At the rear of a tower server this part holds the bracket ends of two double-width graphics cards, about 1 kg each, and lets their exhaust air out. With x from the chassis front, y from the open side and z from the ground, the card brackets' rear faces lie at x = 629.5 and their tabs fold back at y = 15, with M3 screws at x = 635.5, z = 331.6, 351.9, 372.2 and 392.6. The rear panel's inner face is at x = 652, with screw holes at y = 23.5, z = 340 and 393, and an upright tray, which runs back to x = 651.5, has its face at y = 138.1, with 3.3 holes at x = 622, z = 345 and 395. Air must not leak from the recess back into the machine, technicians reach in here, and 20,000 are made a year.

The cards end 22.5 short of the rear panel, so the part is a stepped strip that bridges the two. I fold it from 1 mm galvanised steel. One flange meets the rear panel, a ledge at y = 15.5 takes the card tabs, a wall at x = 630 backs the card brackets, and a last flange is riveted to the tray.

Six tapped collars, four in the ledge and two in the rear flange, take M3 screws with no loose nuts. Four screws share about 20 N, so strength is no issue.

Two windows of 89 x 32, one behind each card, pass the exhaust. Flaps fold back from the top and bottom of the wall to within 1.5 of the rear panel, and the tray shuts the far side. Steel alone would leak: besides that slit, each flap stops 2.5 short of the ledge and 3.5 short of the tray, which would leave 2 x (116 x 1.5 + 21.5 x 6) = about 600 mm² open, a tenth of the windows' area, and the tray ends 0.5 short of the panel. So each flap gets a self-adhesive strip of soft closed-cell foam on its recess side, 3 thick, 23 wide and 124 long. The space is 21.5 x 122.1, so the strip presses on the rear panel, the ledge and the tray. A third strip, 79 long, stands on the tray in the 77.5 between these two and presses on the panel as well. All three are stuck in once the bracket is riveted to the tray, before the two go against the rear panel.

The lower strip lies at z = 327 to 330, but the rear panel's outlet starts at z = 328, which leaves the strip only 1 to press on. I ask the panel's designer to start the outlet at z = 331; that is still below the card windows, which start at z = 333.2, so it costs no exhaust.

The piece is small enough to be pierced, formed and folded in one die and then tumbled, which takes the sharpness off every edge a technician may touch.

The part in FreeCAD (millimetres):

```python
"""Riser bracket."""

import FreeCAD as App
import Part
from FreeCAD import Vector

T = 1
H = T / 2
FLANGE, LAP = 15, 8  # width of a riveted flange, and its line of rivets
RIVET_HOLE, M3, COLLAR = 3.3, 3, 1.1
REAR = 652.5
TAB_Y = 109.1
BRACKET_Z = 7.4
RISER_WALL, RISER_LEDGE = 630, 15.5
GPU_Y = RISER_LEDGE - H + TAB_Y
SLOT_PITCH = 20.32
GPUS = [331.6 + 2 * SLOT_PITCH * i for i in (0, 1)]
RISER_BOARD_Y, RISER_T = GPU_Y + 3.4, 1.6
RISER_Y = RISER_BOARD_Y + RISER_T + 10 - H


def prism(points, direction):
    """The closed outline through the points, extruded along the direction."""
    return Part.Face(Part.makePolygon(points + points[:1])).extrude(direction)


def bend(sheet, r, places):
    """Round the edges whose middles are at the places."""
    edges = [min(sheet.Edges, key=lambda e: e.CenterOfMass.distanceToPoint(Vector(*p))) for p in places]
    return sheet.makeFillet(r, edges)


def collars(normal, places):
    """Tapped M3 collars behind the face that looks along the normal, and their holes."""
    depth = T + COLLAR
    return [[Part.makeCylinder(r, depth, p, -normal) for p in places] for r in ((M3 + T) / 2, M3 / 2)]


# The wall, with its ledge and its flanges
left, right = RISER_WALL - H, RISER_WALL + H
bottom, top = RISER_LEDGE - H, RISER_Y - H
back = REAR - H
z0, z1 = 328.5, 409
middle = (z0 + z1) / 2
outline = [
    (back, RISER_LEDGE + FLANGE),
    (back, bottom),
    (left, bottom),
    (left, top - T),
    (RISER_WALL - FLANGE, top - T),
    (RISER_WALL - FLANGE, top),
    (right, top),
    (right, bottom + T),
    (back - T, bottom + T),
    (back - T, RISER_LEDGE + FLANGE),
]
wall = prism([Vector(x, y, z0) for x, y in outline], Vector(0, 0, z1 - z0))
wall = bend(wall, 2 * T, [(back, bottom, middle), (left, bottom, middle), (right, top, middle)])
wall = bend(wall, T, [(left, top - T, middle), (right, bottom + T, middle), (back - T, bottom + T, middle)])

# shuts the recess, with foam strips on the flaps and on the tray
y0, y1 = RISER_LEDGE + 3, RISER_Y - 4
middle = (y0 + y1) / 2
low, high = 326.5 - H, 411 + H
outline = [
    (REAR - 2 * T, low),
    (left, low),
    (left, high),
    (REAR - 2 * T, high),
    (REAR - 2 * T, high - T),
    (right, high - T),
    (right, low + T),
    (REAR - 2 * T, low + T),
]
channel = prism([Vector(x, y0, z) for x, z in outline], Vector(0, y1 - y0, 0))
channel = bend(channel, 2 * T, [(left, middle, low), (left, middle, high)])
channel = bend(channel, T, [(right, middle, low + T), (right, middle, high - T)])

windows = []
for z in GPUS:
    corner = Vector(RISER_WALL - T, 72 - 89 / 2, z + BRACKET_Z + SLOT_PITCH / 2 - 32 / 2)
    window = Part.makeBox(2 * T, 89, 32, corner)
    windows.append(window.makeFillet(2, [e for e in window.Edges if e.BoundBox.XLength > T]))

rivets = [
    Part.makeCylinder(RIVET_HOLE / 2, 2 * T, Vector(RISER_WALL - LAP, RISER_Y, z), Vector(0, -1, 0))
    for z in (345, 395)
]

rear_collars, rear_holes = collars(Vector(1, 0, 0), [Vector(back, RISER_LEDGE + LAP, z) for z in (340, 393)])
card_collars, card_holes = collars(
    Vector(0, -1, 0), [Vector(RISER_WALL + 5.5, bottom, GPUS[0] + SLOT_PITCH * i) for i in range(4)]
)

result = (
    wall.fuse(channel)
    .cut(windows + rivets)
    .fuse(rear_collars + card_collars)
    .cut(rear_holes + card_holes)
    .removeSplitter()
)
Part.show(result)
```
